This plate carries a robot's upper body above the scanner slot; 300 are needed yearly. From its centre, x to the rear, it rests on M6 pillars at (±75, ±142). Uprights with 8 mm M6 studs at (±135, ±104) load it with 300 N together. A surrounding ring limits its radius to 238 mm and hangs from six M4 screws at radius 227, every 60 degrees from 30.

Other M4 screws: housing brackets, about (±131, ±156) and (±127, ±144); regulator (4, -185), (90, -185); air cowl (-81, -191), (3, -163); antennas (208, ±78). M3: circuit board (±55, 151), (±55, 207); floor sensors (-175, ±98), (-187, ±62), with leads at (-181, ±80).

A 40 mm duct passes at (195, 0) and a 16 mm drain at (16, 107). The cowl, 65 by 53 mm inside, draws 38 m³/h at (-39, -177).

One flat disc can take all these fixings, so I cut it by laser from mild steel, tap it in a jig, press in its four nuts and powder coat it with all threads plugged, because powder would clog them. Its radius is 236 mm, 2 mm inside the ring.

Each upright brings about 75 N and stands 71 mm from the nearest pillar. If 100 mm of plate width works, 4 mm of steel sees 75 × 71 / (100 × 4² / 6) = 20 MPa; a threefold jolt makes 60. The same 4 mm gives an M4 screw nearly six turns of thread, so small fixings need no nuts. The uprights get 8.7 mm holes for pressed-in M6 nuts, because 4 mm would give M6 only four turns of thread.

Air enters through three slots, 18 by 46 mm, with 5 mm bars between. Together they give about 2,440 mm², so the air passes at 4.3 m/s. Duct and drain have 40.4 and 18 mm holes.

The part in CadQuery (millimetres):

```python
"""Top plate."""

import math
import cadquery as cq

WALL = 2.5  # all vacuum-formed covers
RING_R = 244
RING_TOP = 328
RING_SCREW_R = 227
LIGHT_H = 7
SHOULDER_Z = RING_TOP + LIGHT_H
SLOPE_Z = SHOULDER_Z + 6
CREASE_Z = 435  # where the slope meets the sides of the box
SLOPE_ANGLES, SLOPE_STRIPS = (37, 53), 3  # the corner's share of the rim, from +x; ruled strips to each side and corner
BOX_L, BOX_W = 345, 274  # at the crease
SHOULDER_SCREW = (138, 381)  # x and z on the side slopes
GUIDE_Y = 142
DECK_R = 236
SLOT_POST_X = 75
TOP_T = 4
DUCT_X = 195
DUCT_SPIGOT_D = 40
FLOOR_SENSOR_AT = (-181, 80)
FLOOR_SENSOR_EAR = 19
FLOOR_SENSOR_SPLAY = 17
FLOOR_SENSOR_HOLE = 10
VENT_AT, VENT, VENT_PITCH, VENTS = (-39, -177), (18, 46, 4), 23, 3  # air inlets in the top plate, under the blower's intake
BRACKET_T = 3
BRACKET_TAB = (7, 13)
BRACKET_SCREWS = (22, 34)
TAB_GAP = 0.7
ANTENNA_AT = (208, 78)
MIST_HOLE = (55, 28)
MIST_Y = 179
REGULATOR_AT = (47, -185)
REGULATOR_EAR = 43
OUTLET_AT = (16, 107)
OUTLET_D = 16
UPRIGHT = (135, 104)
INTAKE_EAR = (42, 14)
CLEAR = {3: 3.4, 4: 4.5, 5: 5.5, 6: 6.6}  # clearance holes
CLINCH_HOLE = {4: 5.4, 6: 8.7}  # for self-clinching nuts


def polar(r, degrees):
    return r * math.cos(math.radians(degrees)), r * math.sin(math.radians(degrees))


def four(x, y, about=(0, 0)):
    return [(about[0] + i * x, about[1] + j * y) for i in (-1, 1) for j in (-1, 1)]


def slope_strip():
    """The shoulder's slope at a side screw: a ruled strip from the round rim to a line just inside the box."""
    start = SLOPE_ANGLES[1]
    sweep = (180 - 2 * start) / SLOPE_STRIPS
    x, y, z = BOX_L / 2 - 25, BOX_W / 2 - 4.5, CREASE_Z + 4
    rim = cq.Edge.makeCircle(RING_R, cq.Vector(0, 0, SLOPE_Z), cq.Vector(0, 0, 1), start, start + sweep)
    crease = cq.Edge.makeLine(cq.Vector(x, y, z), cq.Vector(x - 2 * x / SLOPE_STRIPS, y, z))
    return cq.Face.makeRuledSurface(rim, crease)


def on_slope(x, z):
    """The point where a level line from outside meets the slope, and the slope's outward normal there."""
    strip = slope_strip()
    line = cq.Edge.makeLine(cq.Vector(x, RING_R, z), cq.Vector(x, 0, z))
    hit = sorted((v.Center() for v in line.split(strip).Vertices()), key=lambda p: p.y)[1]
    normal = strip.normalAt(hit)
    return hit, normal if normal.z > 0 else normal * -1


SIDES = (-1, 1)  # left, right
SLOT_POSTS = four(SLOT_POST_X, GUIDE_Y)
FLOOR_SENSORS = [(FLOOR_SENSOR_AT[0], s * FLOOR_SENSOR_AT[1]) for s in SIDES]
FLOOR_SENSOR_SCREWS = []
for side, (sensor_x, sensor_y) in zip(SIDES, FLOOR_SENSORS):
    for s in SIDES:
        dx, dy = polar(s * FLOOR_SENSOR_EAR, 90 - side * FLOOR_SENSOR_SPLAY)
        FLOOR_SENSOR_SCREWS.append((sensor_x + dx, sensor_y + dy))
ANTENNAS = [(ANTENNA_AT[0], s * ANTENNA_AT[1]) for s in SIDES]
REGULATOR_SCREWS = [(REGULATOR_AT[0] + s * REGULATOR_EAR, REGULATOR_AT[1]) for s in SIDES]
RING_SCREWS = [polar(RING_SCREW_R, a) for a in range(30, 360, 60)]
MIST_POSTS = four(*MIST_HOLE, (0, MIST_Y))

OVAL, OVAL_AXIS = on_slope(*SHOULDER_SCREW)
TAB_PLACE = OVAL - OVAL_AXIS * (WALL + TAB_GAP)
TAB_TILT = math.asin(OVAL_AXIS.z)
BRACKET_WAY = cq.Vector(OVAL_AXIS.x, OVAL_AXIS.y, 0).normalized()
BRACKET_KNEE = BRACKET_TAB[1] * math.sin(TAB_TILT) - BRACKET_T / 2 * math.cos(TAB_TILT)  # out from the tab's centre
BRACKET_HOLES = []
for u in BRACKET_SCREWS:
    screw = TAB_PLACE + BRACKET_WAY * (BRACKET_KNEE - u)
    BRACKET_HOLES += four(screw.x, screw.y)

INTAKE_EARS = [(s * INTAKE_EAR[0], s * INTAKE_EAR[1]) for s in SIDES]
INTAKE_SCREWS = [(VENT_AT[0] + x, VENT_AT[1] + y) for x, y in INTAKE_EARS]
TOP_THREADS = {4: RING_SCREWS + BRACKET_HOLES + REGULATOR_SCREWS + INTAKE_SCREWS + ANTENNAS, 3: MIST_POSTS + FLOOR_SENSOR_SCREWS}

plate = cq.Workplane("XY").circle(DECK_R).extrude(TOP_T)

for d, points in (*TOP_THREADS.items(), (CLEAR[6], SLOT_POSTS), (CLINCH_HOLE[6], four(*UPRIGHT)), (DUCT_SPIGOT_D + 0.4, [(DUCT_X, 0)]),
                  (OUTLET_D + 2, [OUTLET_AT]), (FLOOR_SENSOR_HOLE, FLOOR_SENSORS)):
    plate = plate.cut(cq.Workplane("XY").pushPoints(points).circle(d / 2).extrude(TOP_T))

vents = (
    cq.Workplane("XY")
    .center(*VENT_AT)
    .rarray(VENT_PITCH, 1, VENTS, 1)
    .rect(VENT[0], VENT[1])
    .extrude(TOP_T)
    .edges("|Z")
    .fillet(VENT[2])
)

result = plate.cut(vents)
```
